A pair of these levers carries a spring over centre in a hand-worked switch. Each swings 30° in a 2.4 mm gap between a link and a frame plate.

Datum: the lever's pivot, a 7.9 mm journal; x points at the drive pin.
- Drive pin: 4.04 mm end, pressed in at x = 61.
- Blocking pin: the same end, pressed in at x = 28.2, y = −24.0.
- A fixed 9 mm collar passes through the lever's plane 40.05 from the pivot. Seen from the lever it moves from −15.8° to +14.0°.

The spring puts up to 510 N on each lever's drive pin. If the contacts weld, a hand adds 500 N there, and the blocking pin takes about 0.9 kN per lever. Greased, indoors, 3,000 a year.

Three holes and a moving collar in a 2.4 mm gap call for a flat plate. I use 2 mm C45, which leaves 0.4 mm of side play in all. At the blocking pin the bearing stress is 900 / (4 × 2) = 110 MPa.

The outline is a belt 6 mm outside a line through pivot, pins and a bulge above the slot. That gives 12 mm eyes, with 4 mm of steel round each pin and 2 mm round the pivot.

An arc slot lets the collar through. It is 9.6 mm wide, 0.3 mm clear on each side, and runs 2° past both ends of the swing so that the collar never becomes the stop. The bulge keeps over 3 mm of steel beyond the slot.

Laser cutting suits this outline. The pivot and pin holes are then reamed, because the laser's edge is too rough for a journal or a press fit. Zinc plating protects it.

The model, in FreeCAD:

```python
"""Toggle lever."""

import math
import FreeCAD as App
import Part
from FreeCAD import Vector

PLAY, SLIP = 0.2, 0.1  # clearances in moulded or cut holes, and in reamed, broached or keyed ones
CRANK_R = 20
LINK_T = 2
LINK_PIN = 6
PIN_END = 4
UPPER_LINK_L, LINK_PIVOT, LINK_PIVOT_COLLAR = 46, (0, 73), 9
LINK_HEAD = 28
LINK_HEAD_AT = 6
BLOCK_PIN_R = 37
BLOCK_ANGLE = 17
TOGGLE_PIVOT, TOGGLE_PIVOT_D, TOGGLE_R, TOGGLE_OVERRUN, TOGGLE_WAIST, TOGGLE_RIM = (-2, 33), 8, 61, 2, 13.5, 6
MODULE = 2.5
TEETH = 16
PITCH_R, THROW = MODULE * TEETH / 2, 90
STROKE = PITCH_R * math.radians(THROW)


def turned(x, y, degrees):
    c, s = math.cos(math.radians(degrees)), math.sin(math.radians(degrees))
    return x * c - y * s, x * s + y * c


def towards(a, b):
    """The direction from a to b, in degrees."""
    return math.degrees(math.atan2(b[1] - a[1], b[0] - a[0]))


def reached(start, length, degrees):
    return tuple(a + b for a, b in zip(start, turned(length, 0, degrees)))


def apex(a, from_a, b, from_b, side=1):
    """The point at these distances from a and b, left of the line between them (side -1: right)."""
    base = math.dist(a, b)
    return reached(a, from_a, towards(a, b) + side * math.degrees(math.acos((base ** 2 + from_a ** 2 - from_b ** 2) / (2 * base * from_a))))


def holes(d, at=((0, 0),)):
    return [Part.makeCylinder(d / 2, LINK_T, Vector(x, y, 0)) for x, y in at]


def toggle_pin_at(handle_angle):
    up = STROKE * (handle_angle / THROW - 0.5)
    return up, TOGGLE_PIVOT[1] + math.sqrt(TOGGLE_R ** 2 - (up - TOGGLE_PIVOT[0]) ** 2)


def on_link(point, pivot, end):
    """A place in the mechanism, on a link that lies along x from its pivot."""
    return turned(math.dist(pivot, point), 0, towards(pivot, point) - towards(pivot, end))


CRANK_ON = (CRANK_R, 0)
KNEE_ON = reached(LINK_PIVOT, UPPER_LINK_L, towards(LINK_PIVOT, CRANK_ON))
TOGGLE_OFF, TOGGLE_ON = toggle_pin_at(0), toggle_pin_at(THROW)
TOGGLE_SWING = towards(TOGGLE_PIVOT, TOGGLE_OFF) - towards(TOGGLE_PIVOT, TOGGLE_ON)
HEAD_ON = reached(LINK_PIVOT, LINK_HEAD_AT, towards(LINK_PIVOT, KNEE_ON))
BLOCK_PIN = on_link(apex(HEAD_ON, (LINK_HEAD + LINK_PIN - SLIP) / 2, TOGGLE_PIVOT, BLOCK_PIN_R), TOGGLE_PIVOT, toggle_pin_at(BLOCK_ANGLE))


def arc_slot(r, start, sweep, width):
    """A round-ended slot along an arc about the origin."""
    def at(radius, degrees):
        return Vector(*reached((0, 0), radius, degrees), 0)

    end, middle = start + sweep, start + sweep / 2
    inner, outer = r - width / 2, r + width / 2
    start_tip = Vector(*reached(reached((0, 0), r, start), width / 2, start - 90), 0)
    end_tip = Vector(*reached(reached((0, 0), r, end), width / 2, end + 90), 0)
    arcs = [
        Part.Arc(at(outer, start), at(outer, middle), at(outer, end)),
        Part.Arc(at(outer, end), end_tip, at(inner, end)),
        Part.Arc(at(inner, end), at(inner, middle), at(inner, start)),
        Part.Arc(at(inner, start), start_tip, at(outer, start)),
    ]
    return Part.Face(Part.Wire([arc.toShape() for arc in arcs]))


def make_toggle_lever():
    """Along x from its pivot; the slot clears the upper link's pivot."""
    slot_r, slot_from = math.dist(TOGGLE_PIVOT, LINK_PIVOT), towards(TOGGLE_PIVOT, LINK_PIVOT) - towards(TOGGLE_PIVOT, TOGGLE_OFF)
    corners = [(0, 0), BLOCK_PIN, (TOGGLE_R, 0), (slot_r - 1, TOGGLE_WAIST), (0, 0)]
    outline = Part.Face(Part.makePolygon([Vector(x, y, 0) for x, y in corners])).makeOffset2D(TOGGLE_RIM)
    slot = arc_slot(slot_r, slot_from - TOGGLE_OVERRUN, TOGGLE_SWING + 2 * TOGGLE_OVERRUN, LINK_PIVOT_COLLAR + 3 * PLAY)
    part = outline.extrude(Vector(0, 0, LINK_T))
    part = part.cut(slot.extrude(Vector(0, 0, LINK_T)))
    return part.cut(holes(TOGGLE_PIVOT_D) + holes(PIN_END, [(TOGGLE_R, 0), BLOCK_PIN]))


result = make_toggle_lever()
Part.show(result)
```
